Two battery packs drop side by side into the middle of a drone. This part hangs in the frame and guides and supports them. Origin: centre of the frame, at the beams' top.

- Side beams: 30 mm wide, centred at x = ±118; M6 bolts at y = ±104. End beams start at y = ±207.
- Below the frame there is a well of 206 x 312 mm, with its floor at z = -265.
- Packs: 6.7 kg each, centred at y = ±70.5, undersides at z = -235. At z = 22 they measure 190 x 138 mm; each side tapers 0.55 degrees downward.
- A socket under each pack seats from below at z = -241; its 61 x 21 mm body rises through, with M4 screws at x = ±42.
- Copper strips, 20 x 3 mm, coated with epoxy but for their contact faces, run down both ends at x = ±18 and underneath. M4 fixings at z = -93; terminal screws at z = -58 (x = -18), and at -76 in front (-y) and -40 behind (x = 18).
- 3 g landings; rain enters. It must not feed a battery fire.
- 4,000 a year.

A landing puts 2 x 6.7 x 9.81 x 3 = 394 N on the floor, little for a deep box hung from its rim. Guidance, drainage and insulation shape the part more. Flame-retardant PA6-GF30 insulates the copper strips, and one moulding replaces a folded tray with separate guides.

The walls are 2.5 mm and the floor 3 mm. A 3 mm flange lies on the side beams, clamped by their bolts. Fourteen ribs follow the packs' own taper, so the play on every side is about 0.5 mm up to the ribs' ends at z = -3 once a pack is down, while the mouth is wider for dropping it in. Plain walls would need the same fit over their full area and would jam on grit.

Twelve of them stand at the packs' sides and outer ends. With these alone nothing would guide the packs toward the middle: they stand 3 mm apart at z = 22 and 7.9 mm at their undersides, and the first one in would have no stop there at all, so a pack could miss its socket or rock on it. The other two ribs therefore stand between the packs at y = 0, one from each side wall in to x = ±70 at its foot, 6.9 mm thick at the packs' undersides and 2.5 mm at z = -3, which leaves 0.5 mm to each pack.

The packs stand on four ribs 3 mm above the floor, and eight slots of 30 x 10 mm let rain out beneath them. Openings in the floor come from the mould. The eight holes for the strips lie across the draw, so they are drilled.

CAD program (build123d, mm):

```python
"""Battery bay. The beams' top, z = 0 in the brief, lies at z = 583 (DECK) here."""

import math
from functools import cache
from typing import NamedTuple
from build123d import *

ARM_Z = 553  # middle plane of frame and arms
NODE_X = 118
BEAM_W = 30
BEAM_H = 60
DECK_BOLT_Y = 104  # bolts through the bay's flange and the side beams
DECK = ARM_Z + BEAM_H / 2
LEAD_IN = 1.8
PACK_Y = 70.5
PACK_DRAFT = 0.55
RIB_X, RIB_Y = 93, 137.5  # faces of the bay's ribs at its floor
PACK_FLOOR = 348
BAY_W, BAY_L, BAY_BOTTOM, BAY_WALL, BAY_DRAFT, BAY_FLANGE = 199, 293, 342, 2.5, 0.75, 3
BAY_DRAINS = (-128, -25, 25, 128)  # slots in its floor
BUS_X = 18
BUS_POLES = (("plus", 1), ("minus", -1))  # the side on which each bar runs
BUS_TAP_Z = 525
BUS_FIX_Z = 490
SOCKET_SCREW_X = 42
G14 = 13.16
G14_PITCH = 1.337
SIDES = (-1, 1)


def tan(degrees):
    return math.tan(math.radians(degrees))


def plan(points, r=0):
    """A polygon in XY; r rounds all its corners."""
    if sum(a[0] * b[1] - a[1] * b[0] for a, b in zip(points, [*points[1:], points[0]])) < 0:
        points = points[::-1]
    face = Face(Wire.make_polygon(points))
    return face.fillet_2d(r, face.vertices()) if r else face


def oblong(x0, x1, y0, y1, r=0):
    return plan([(x0, y0), (x1, y0), (x1, y1), (x0, y1)], r)


def centred(length, width, r=0, x=0, y=0):
    return oblong(x - length / 2, x + length / 2, y - width / 2, y + width / 2, r)


def prism(sketch, z0, z1, draft=0, edge=0):
    """The sketch extruded from z0 to z1, narrowing by the draft; edge rounds its far end."""
    way = Vector(0, 0, abs(z1 - z0))
    solid = Solid.extrude_taper(sketch, way, draft) if draft else Solid.extrude(sketch, way)
    solid = solid.solid()
    if edge:
        solid = solid.fillet(edge, solid.faces().sort_by(Axis.Z)[-1].edges())
    return Pos(0, 0, z0) * (solid.mirror(Plane.XY) if z1 < z0 else solid)


def turned(profile, r=0):
    """A profile of (radius, z) revolved about z."""
    return Solid.revolve(Plane.XZ * plan(profile, r), 360, Axis.Z)


def peg(d, z0, z1, x=0, y=0, draft=0):
    """A round boss or hole, d across at z0 and narrowing toward z1."""
    return Pos(x, y) * turned([(0, z0), (d / 2, z0), (d / 2 - abs(z1 - z0) * tan(draft), z1), (0, z1)])


def rod(d, start, way, length):
    return Solid.make_cylinder(d / 2, length, Plane(start, z_dir=way))


def cut(*solids):
    add(list(solids), mode=Mode.SUBTRACT)


class Bore(NamedTuple):
    """A machined hole. kind: drill (through), flat (flat floor), ream, tap (through), blind tap, mill, or seat (bored, with a lead-in)."""
    at: tuple
    way: tuple
    d: float
    depth: float
    kind: str = "drill"


class Pocket(NamedTuple):
    """A milled pocket or flat: the middle of its mouth, its size along `along` and across, and its corner radius."""
    at: tuple
    way: tuple
    along: tuple
    size: tuple
    depth: float
    r: float


COARSE = {3: 0.5, 4: 0.7, 5: 0.8, 6: 1, 8: 1.25, 12: 1.75, 20: 2.5, G14: G14_PITCH}


def tap_drill(d):
    return round(d - COARSE[d], 1)


def machine(features):
    """Takes a table of holes and pockets off the piece in hand."""
    for f in features:
        if isinstance(f, Pocket):
            cut(Plane(f.at, x_dir=f.along, z_dir=f.way) * prism(centred(*f.size, f.r - 0.01), 0, f.depth))
            continue
        cut(rod(f.d, f.at, f.way, f.depth))
        if f.kind == "seat":
            cut(Plane(f.at, z_dir=f.way) * peg(f.d + 2 * LEAD_IN, 0, 2 * LEAD_IN, draft=45))
        if f.kind == "blind tap":
            cut(rod(tap_drill(f.d), f.at, f.way, f.depth + 2 * COARSE[f.d]))


def bay_end(z):
    """The outside of the bay's end wall at that height."""
    return BAY_L / 2 - (DECK + BAY_FLANGE - z) * tan(BAY_DRAFT)


def tap_height(pole, end):
    """The plus taps stand back by the length of their fuses."""
    return BUS_TAP_Z + (18 * end if pole == "plus" else 0)


BAY_HOLES = [Bore((x * BUS_X, s * (bay_end(z) + 0.5), z), (0, -s, 0), 4.5, 4) for pole, x in BUS_POLES for s in SIDES for z in (BUS_FIX_Z, tap_height(pole, s))]


@cache
def bay_moulding():
    rim, floor, w = DECK + BAY_FLANGE, BAY_BOTTOM + 3, BAY_WALL
    with BuildPart() as bay:
        add(prism(centred(BAY_W, BAY_L, 16), rim, BAY_BOTTOM, BAY_DRAFT, 4))
        add(prism(centred(2 * NODE_X + BEAM_W - 2, BAY_L - 6, 6), rim, DECK, 1))
        cut(prism(centred(BAY_W - 2 * w, BAY_L - 2 * w, 16 - w), rim, floor, BAY_DRAFT, 1.5))
        for s in SIDES:
            add([prism(centred(2, 250, 0.8, s * x), floor - 1, PACK_FLOOR, 1) for x in (58, 78)])
            # ribs that guide each pack on all four sides to 6 below the rim, with 0.5 of play
            ribs = [*(centred(20, 6.6, 0, s * (RIB_X + 10), y) for y in (-110, -30, 30, 110)), *(centred(6.6, 20, 0, x, s * (RIB_Y + 10)) for x in (-68, 68))]
            ribs.append(centred(40, 7, 0, s * 90))  # between the packs
            add([prism(rib, floor - 1, rim - 6, PACK_DRAFT) & prism(centred(BAY_W - 2, BAY_L - 2), rim, floor - 1, BAY_DRAFT) for rib in ribs])
            cut(prism(centred(62, 22, 3, 0, s * PACK_Y), floor, BAY_BOTTOM - 1, 2), *(peg(4.7, floor, BAY_BOTTOM - 1, x * SOCKET_SCREW_X, s * PACK_Y, 2) for x in SIDES))
            cut(*(prism(centred(30, 10, 4, s * 36, y), floor, BAY_BOTTOM - 1, 2) for y in BAY_DRAINS))
            cut(*(peg(6.9, rim, DECK - 1, x * NODE_X, s * DECK_BOLT_Y, 2) for x in SIDES))
    return bay.part


blank = bay_moulding()
features = BAY_HOLES

with BuildPart() as piece:
    add(blank)
    machine(features)

result = piece.part
```
